- Number needed: 1,200 a year.
- Protects the polished tip of an SMA 905 fibre connector in storage and handling. It is taken off before the chamber is pumped or baked.
- Datum: the connector's stop shoulder, a face 4.5 mm across.
- A pin of 3.17 mm stands 9.8 mm ahead of the datum. Its end must never be touched: keep at least 1 mm clear.
- A captive nut with an internal 1/4-36 UNS thread (6.35 by 0.706 mm) surrounds the pin. When tight, its mouth is 2.8 mm ahead of the datum. At least 3 full turns must engage.
- Gloved fingers need 10 mm or more to hold outside the nut.
- The cap ends within 20 mm of the datum.
- It must be cleanable for a clean room and shed nothing.

Since the cap never goes into vacuum, it can be 303, the austenitic stainless steel that turns and threads most easily. It is made from bar on the lathe, then faced at the closed end.

The mouth is the stop. It lands on the shoulder as a ring from 3.7 to 4.5 mm, so tightening cannot drive the floor into the tip. The bore is 3.3 mm, 0.065 mm a side over the pin, and runs 11 mm deep before the drill's cone, 1.2 mm past the tip.

The bore's edge at the mouth has a 0.2 mm chamfer. Left sharp, it could scrape slivers off the pin, and with only 0.065 mm to spare it could ride on the tool radius at the pin's root instead of the shoulder. The chamfer clears a radius of up to 0.2 mm, even with the cap pushed to one side.

The thread is 2.8 mm long, as far as the nut's mouth. Less a 0.45 mm lead-in chamfer, that is 2.35 / 0.706 = 3.3 turns. Behind it a vee neck down to 4.8 mm lets the threading tool run out and leaves a 0.75 mm wall over the bore.

At 16.3 mm long, 13.5 mm stands outside the nut. Past the neck, 11.5 mm of that is left for the fingers.

The part in build123d (millimetres):

```python
"""Dust cap. The mouth lies on z = 0."""

from math import radians, tan
from build123d import *

EDGE = 0.2  # broken edges
DRILL_POINT = 118
THREAD_D = 6.35
CAP_L = 16.3
CAP_THREAD_L = 2.8
CAP_LEAD = 0.45
NECK_D = 4.8
NECK_L = 2
CAP_BORE = 3.3
CAP_BORE_L = 11
NECK_DEPTH = (THREAD_D - NECK_D) / 2
UP = (Align.CENTER, Align.CENTER, Align.MIN)


def drill_cone(d):
    """Length of a drill's point."""
    return d / 2 / tan(radians(DRILL_POINT / 2))


def rim(part, d, z):
    """The round edge of that diameter at that height."""
    circles = part.edges().filter_by(GeomType.CIRCLE)
    return [e for e in circles if abs(2 * e.radius - d) < 1e-4 and abs(e.arc_center.Z - z) < 1e-4]


def drilled(d, start, length):
    """Half the section of a drilled hole that points along +z."""
    return (0, start), (d / 2, start), (d / 2, start + length), (0, start + length + drill_cone(d))


with BuildPart() as cap:
    Cylinder(THREAD_D / 2, CAP_L, align=UP)
    chamfer(rim(cap, THREAD_D, 0), CAP_LEAD)
    chamfer(rim(cap, THREAD_D, CAP_L), EDGE)
    with BuildSketch(Plane.XZ):
        Polygon(*drilled(CAP_BORE, 0, CAP_BORE_L), align=None)
        # Neck, where the thread runs out
        with Locations((THREAD_D / 2, CAP_THREAD_L)):
            Polygon((0, 0), (0, NECK_L), (-NECK_DEPTH, NECK_L - NECK_DEPTH), (-NECK_DEPTH, NECK_DEPTH), align=None)
    revolve(axis=Axis.Z, mode=Mode.SUBTRACT)
    chamfer(rim(cap, CAP_BORE, 0), EDGE)  # clears the tool radius at the pin's root

result = cap.part
```
